On the right of a floor-cleaning robot, this housing carries a wheel's motor and gears and swings with them about the motor's axis, in a round chassis seat of 28.65 mm bore that lies 0.5 to 2.4 mm inward of the motor's face. From that axis and face, the motor is 24.4 mm across, with a 6.4 mm boss and M3 holes 8.5 mm above and below; 2 mm gear pins stand 15.5 and 31 mm rearward, with 25.7 mm gears starting 3.4 and 7.2 mm outward, and a third such gear, on the output, starts at 10.8 mm; the output's 7 x 4 mm bush sits 46.5 mm rearward, ends 6.8 mm outward and takes 190 N when someone steps on the robot; a cover closes the train at 15.6 mm. A 4 N spring of 6.8 mm bore presses down 23 mm rearward and 14.4 mm outward, a stop lies 15.7 mm above the output, and the floor, 17 mm down and open to 60 mm rearward, must catch the arm after a 10 to 14 mm axle drop (100,000 a year).

The case has to be bearing, motor mount and gearbox at once, so I make it one ABS moulding, open toward the cover, with 2 mm walls and 0.6° draft.

A collar of 28.4 mm surrounds the motor and turns in the chassis seat with 0.25 mm play, so the swing needs no separate pivot on this side. The two round ends have a radius of 15.7 mm: that leaves about 0.7 mm round the gears, and the top meets the stop directly.

The pins press into 1.97 mm holes. The bush sits in a 10.4 mm boss, where eight ribs grip it with 0.06 mm interference; they yield and spare the boss. Should the ribs give way under 190 N, the bush beds on the seat behind them with 190 / (7 × 4) = 7 MPa.

A flat tab, 6 mm wide, keeps the spring in place. Of the two screw ears, the rear one also lands on the floor: 64.3 mm back and 3 mm up, it stops the arm after 15°, a 12 mm drop of the axle.

The model, in build123d:

```python
"""Right wheel case.

The origin lies on the motor's axis, at its face; z points outward and y up. The arm runs rearward along -x (along +x until it is mirrored).
"""

import math
from collections import namedtuple
from build123d import *

WALL = 2
DRAFT = 1
RIB_DRAFT = 0.6
PLAY = 0.25
SIDES = (1, -1)  # above and below the motor's axis
SMALL_PILOT = 1.75
MODULE = 0.5
PINION_TEETH, WHEEL_TEETH, BRUSH_TEETH = 12, 50, 38
WHEEL_STEP, BRUSH_STEP = (MODULE * (PINION_TEETH + teeth) / 2 for teeth in (WHEEL_TEETH, BRUSH_TEETH))
PIN_D = 2
PIN_BOSS = 4.4
CASE_H = 15.6
GEAR_ZS = (3.4, 7.2)
PIN_ZS, STUB_TOP = (1, 2.6), 6.8
STUB_BUSH = (4, 7, 4)
BUSH_WALL = 1.7
END_PLAY = 0.2
ABS_PRESS = 0.03
SEAT_RIBS, SEAT_RIB_W, SEAT_PLAY, BUSH_PRESS = 8, 0.8, 0.3, 0.06  # the ribs' crests yield, and spare the boss
Motor = namedtuple("Motor", "diameter length boss_d boss_h shaft screw screw_pitch tab_pitch tab_h")
WHEEL_MOTOR = Motor(24.4, 30.8, 6.4, 1.8, 2, 3, 17, 18, 3.4)  # RF-370
WHEEL_D = 56
AXLE_Z = WHEEL_D / 2
ARM_L = 3 * WHEEL_STEP
ARM_R = 15.7
ARM_EARS, EAR_D = ((-18, 0), (64.3, 3)), 6
COLLAR_D = 28.4
HOOD_Z = 60.5
SPRING_ARM, SPRING_TAB = 23, 2.4
WHEEL_SPRING = dict(wire=0.6, outer=8, active_coils=10, free_length=29, fitted_length=round(HOOD_Z - WALL - AXLE_Z - ARM_R, 1))


class via(tuple):
    """A point that the edge between its two neighbours bows through."""


def outline(*points):
    """A closed sketch through points (x, y), or (x, y, corner radius)."""
    corners = [k for k, p in enumerate(points) if not isinstance(p, via)]
    lines = []
    for k, after in zip(corners, corners[1:] + corners[:1]):
        start, between, end = points[k][:2], points[(k + 1) % len(points)], points[after][:2]
        lines.append(Edge.make_three_point_arc(start, tuple(between), end) if isinstance(between, via) else Edge.make_line(start, end))
    with BuildSketch() as sketch:
        make_face(lines)
        for x, y, radius in (p for p in points if len(p) == 3 and p[2]):
            fillet(sketch.vertices().sort_by_distance((x, y, 0))[0], radius)
    return sketch.face()


def rect(x0, x1, y0, y1, radius=0):
    with BuildSketch() as sketch:
        with Locations(((x0 + x1) / 2, (y0 + y1) / 2)):
            if radius:
                RectangleRounded(abs(x1 - x0), abs(y1 - y0), radius)
            else:
                Rectangle(abs(x1 - x0), abs(y1 - y0))
    return sketch.face()


def disc(diameter, at=(0, 0)):
    with BuildSketch() as sketch:
        with Locations(at[:2]):
            Circle(diameter / 2)
    return sketch.face()


def slot(start, end, width):
    middle = (Vector(start) + Vector(end)) / 2
    with BuildSketch() as sketch:
        SlotCenterPoint(middle, end, width)
    return sketch.face()


def prisms(faces, z0, z1, draft=DRAFT, on=Plane.XY):
    """Sketches extruded from level z0 to z1; they narrow by the draft on the way."""
    with BuildPart():
        solids = [extrude(face, abs(z1 - z0), dir=(0, 0, 1), taper=draft, mode=Mode.PRIVATE).solid()
                  for face in (faces if isinstance(faces, list) else [faces])]
    return [(s if z1 > z0 else s.mirror(Plane.XY)).moved(on.location * Pos(0, 0, z0)) for s in solids]


def pad(faces, z0, z1, draft=DRAFT, on=Plane.XY):
    add(prisms(faces, z0, z1, draft, on))


def pocket(faces, z0, z1, draft=DRAFT, on=Plane.XY):
    add(prisms(faces, z0, z1, draft, on), mode=Mode.SUBTRACT)


def turned(*profile):
    """A profile (r, z) revolved about the z axis; its seam lies toward +y."""
    with BuildPart() as body:
        revolve(outline(*profile).moved(Plane.YZ.location), Axis.Z)
    return body.part.solid()


def holes(diameter, places, z0, z1, lead=0.3, on=Plane.XY, draft=0):
    """Cored holes from z0 to z1, with a lead-in at z0."""
    r, way = diameter / 2, math.copysign(1, z1 - z0)
    mouth = [(r + lead, z0), (r, z0 + way * lead)] if lead else [(r, z0)]
    pin = turned((0, z0), *mouth, (r - abs(z1 - z0) * slope(draft), z1), (0, z1))
    add([pin.moved(on.location * Pos(*at[:2])) for at in places], mode=Mode.SUBTRACT)


def pilots(diameter, places, z0, z1, lead=0.3):
    """Drafted holes for tapping screws; they have their size 4 below the mouth."""
    holes(diameter + 8 * slope(RIB_DRAFT), places, z0, z1, lead, draft=RIB_DRAFT)


def slope(angle):
    return math.tan(math.radians(angle))


def motor_screws(motor):
    return [(0, side * motor.screw_pitch / 2) for side in SIDES]


def motor_seat(motor, on=Plane.XY):
    """Holes in a wall for a motor's boss and screws."""
    holes(motor.boss_d + 0.1, [(0, 0)], 0, WALL, 0.3, on)
    holes(motor.screw + PLAY, motor_screws(motor), 0, WALL, 0, on)


def bush_seat(bush, at, z0, z1, on):
    """A drafted seat that ends at a shoulder; its straight crush ribs grip the bush over their whole length."""
    grip, ribs = bush[1] - BUSH_PRESS, PolarLocations(0, SEAT_RIBS).local_locations
    with BuildPart() as seat:
        pad(disc(bush[1] + SEAT_PLAY, at), z0, z1, RIB_DRAFT, on)
        pocket([rect(grip / 2, bush[1], -SEAT_RIB_W / 2, SEAT_RIB_W / 2).moved(Pos(*at) * turn) for turn in ribs], z0, z1, 0, on)
        pad(disc(grip + 0.8, at), z0, z0 + math.copysign(0.5, z1 - z0), 45, on)
    add(seat.part, mode=Mode.SUBTRACT)


def motor_side(motor, step, on=Plane.XY):
    """What the wall that carries the motor has inside: the motor's seat, two press seats for pins and the seat of the stub's bush."""
    for k, (gear_z, pin_z) in enumerate(zip(GEAR_ZS, PIN_ZS), 1):
        pad(disc(PIN_BOSS, (k * step, 0)), WALL, gear_z - END_PLAY, DRAFT, on)
        holes(PIN_D - ABS_PRESS, [(k * step, 0)], gear_z - END_PLAY, pin_z, 0.3, on)
    pad(disc(STUB_BUSH[1] + 2 * BUSH_WALL, (3 * step, 0)), WALL, STUB_TOP, DRAFT, on)
    bush_seat(STUB_BUSH, (3 * step, 0), STUB_TOP, STUB_TOP - STUB_BUSH[2], on)
    pocket(disc(STUB_BUSH[0] + 1, (3 * step, 0)), STUB_TOP - STUB_BUSH[2], WALL, DRAFT, on)
    motor_seat(motor, on)


def arm_outline(grow=0):
    return slot((0, 0), (ARM_L, 0), 2 * (ARM_R + grow))


def arm_ears():
    return [slot((x - math.copysign(4, x), y), (x, y), EAR_D) for x, y in ARM_EARS]


def make_left_wheel_case():
    half = WHEEL_SPRING["outer"] / 2 - WHEEL_SPRING["wire"] - 0.4
    with BuildPart() as case:
        pad(arm_outline(), CASE_H, 0, RIB_DRAFT)
        pad(arm_ears(), CASE_H, 6, RIB_DRAFT)
        pad(outline((SPRING_ARM - half, ARM_R - 1), (SPRING_ARM + half, ARM_R - 1), (SPRING_ARM + half, ARM_R + 2), (SPRING_ARM + 1.2, ARM_R + 4.5),
                    (SPRING_ARM - 1.2, ARM_R + 4.5), (SPRING_ARM - half, ARM_R + 2)), CASE_H, CASE_H - SPRING_TAB, 0)
        pocket(arm_outline(-WALL), CASE_H, WALL, RIB_DRAFT)
        # collar round the motor, on which the arm swings
        pad(disc(COLLAR_D), 0, -6, RIB_DRAFT)
        pocket(disc(WHEEL_MOTOR.diameter + 0.5), -6, 0, RIB_DRAFT)
        motor_side(WHEEL_MOTOR, WHEEL_STEP)
        pilots(SMALL_PILOT, ARM_EARS, CASE_H, 5)
    return case.part


left = make_left_wheel_case()

with BuildPart() as right:
    add(left)
    mirror(about=Plane.YZ, mode=Mode.REPLACE)

result = right.part
```
